- One of three equal loops that form a round video antenna for 5.8 GHz at the end of a thin coaxial lead on a drone.
- The loops stand 120° apart around the lead, each in a plane tilted 45° to it.
- Each loop, with its two solder joints, must be one wavelength long: 299.8 / 5.8 = 51.7 mm.
- One end meets a solder collar of 1.6 mm radius on the lead's shield. The other meets a cap of 1.2 mm radius on its core, about 1.1 mm further along the lead.
- Nothing else stands within 25 mm of the lead's axis here.
- It carries only itself, but grass may brush it on landing, and it must keep its shape.
- Outdoors, 0 to 40 °C, without a cover. 90,000 a year.

Length decides this part. I bend it from one piece of wire: a straight leg out, an arc of 14.3 mm radius, and a straight leg back, with 105° between the legs. The legs take 22.2 mm, the two corners 5.1 and the arc 22.8. That makes about 50 mm, and the two joints supply the rest of the wavelength.

Both ends stop 1.6 mm from the centre of the loop, where collar and cap take them.

Brass wire of 0.7 mm is stiff enough to stand free and springs back when grass brushes it. It also solders easily. Gold plating keeps the surface, where the current runs, from tarnishing in the open.

The corners have a radius of 1.5 mm, about twice the wire's thickness, which brass bends without cracking. All bends lie in one plane, so a simple wire bender makes every loop alike.

The part in CadQuery (millimetres):

```python
"""Antenna lobe. Out along X from the shield, round the arc, and back to the core: 50 of wire, and with its two joints one wavelength at 5.8 GHz."""

import math
import cadquery as cq

LOBE_R = 14.3
LOBE_ARC = 105
LOBE_WIRE = 0.7
LOBE_BEND = 1.5
LOBE_START = 1.6


def polar(r, degrees):
    return r * math.cos(math.radians(degrees)), r * math.sin(math.radians(degrees))


LOBE_CORNER = math.degrees(math.asin(LOBE_BEND / (LOBE_R - LOBE_BEND)))
LOBE_LEG = math.sqrt((LOBE_R - LOBE_BEND) ** 2 - LOBE_BEND**2)

path = (
    cq.Workplane("XY")
    .moveTo(LOBE_START, 0)
    .lineTo(LOBE_LEG, 0)
    .tangentArcPoint(polar(LOBE_R, LOBE_CORNER), relative=False)
    .tangentArcPoint(polar(LOBE_R, LOBE_ARC - LOBE_CORNER), relative=False)
    .tangentArcPoint(polar(LOBE_LEG, LOBE_ARC), relative=False)
    .lineTo(*polar(LOBE_START, LOBE_ARC))
)
lobe = (
    cq.Workplane("YZ", origin=(LOBE_START, 0, 0))
    .circle(LOBE_WIRE / 2)
    .sweep(path)
)

result = lobe
```
